- Stops a stirred culture from turning round with the stirrer. It is one of four baffles, 90° apart, in a cage; the other three hang from the lid, and this one is carried only by the hoops.
- Datum: the lid's underside and the stirrer's axis.
- Hoops: two rings of 5 mm rod, 146 mm outside diameter, 55 and 195 mm down. Nothing may stand out beyond them.
- Glass: 158 mm bore, straight to 249 mm down.
- Turbines: 72 mm across, centred 90 and 210 mm down, with blades 16 mm high. An 8 mm cooling tube runs across from 230 to 238 mm down, its outer side 48 mm from the axis.
- Liquid: the largest batch has its surface about 64 mm down.
- Load: 0.9 N m of stirring torque, shared by the four.
- Washed, and steamed at 121 °C.
- 150 a year.

A flat strip standing on edge to the flow turns swirl into mixing. It is laser-cut from 1.5 mm sheet of 316L and needs no bend, since the hoops carry it.

- **Width, 17 mm:** about a tenth of the glass bore, the usual share for a baffle. The inner edge is 56 mm from the axis, and the strip stays 10 mm clear of the cooling tube. The outer edge leaves 6 mm to the glass, so culture is swept through and does not settle behind it.
- **Length, 204 mm:** it runs from 22 to 226 mm down, from above the highest liquid to 8 mm below the lower blades.
- **Notches:** two in the outer edge, 5.2 mm wide and 5 mm deep, take the 5 mm hoops flush and set their heights for welding.
- **Strength:** the torque gives 0.9 / 0.0645 / 4 = 3.5 N a strip. Midway between the hoops that is 3.5 × 140 / 4 = 122 N mm. Even the 12 mm left at a notch would see only 27 MPa from it.

The part in FreeCAD (millimetres):

```python
"""Baffle. x runs out from the stirrer's axis; z runs up from the strip's lower end, 226 mm below the lid's underside.

BAFFLE_Z and HOOP_Z are heights from the bench, where the lid's underside is at 312.
"""

import FreeCAD as App
import Part
from FreeCAD import Vector

SHEET = 1.5
BAFFLE_R, BAFFLE_W, BAFFLE_Z, BAFFLE_L, HOOP_D, HOOP_Z = 73, 17, 86, 204, 5, (117, 257)


def hoop_notch(z):
    r = (HOOP_D + 0.2) / 2
    x = BAFFLE_R - HOOP_D + r  # centre of the round end
    x_out = BAFFLE_R + HOOP_D
    y = -SHEET
    top, bottom = Vector(x, y, z + r), Vector(x, y, z - r)
    top_out, bottom_out = Vector(x_out, y, z + r), Vector(x_out, y, z - r)
    wire = Part.Wire([
        Part.makeLine(top_out, top),
        Part.Arc(top, Vector(x - r, y, z), bottom).toShape(),
        Part.makeLine(bottom, bottom_out),
        Part.makeLine(bottom_out, top_out),
    ])
    return Part.Face(wire).extrude(Vector(0, 2 * SHEET, 0))


baffle = Part.makeBox(BAFFLE_W, SHEET, BAFFLE_L, Vector(BAFFLE_R - BAFFLE_W, -SHEET / 2, 0))
for z in HOOP_Z:
    baffle = baffle.cut(hoop_notch(z - BAFFLE_Z))

result = baffle
Part.show(result)
```
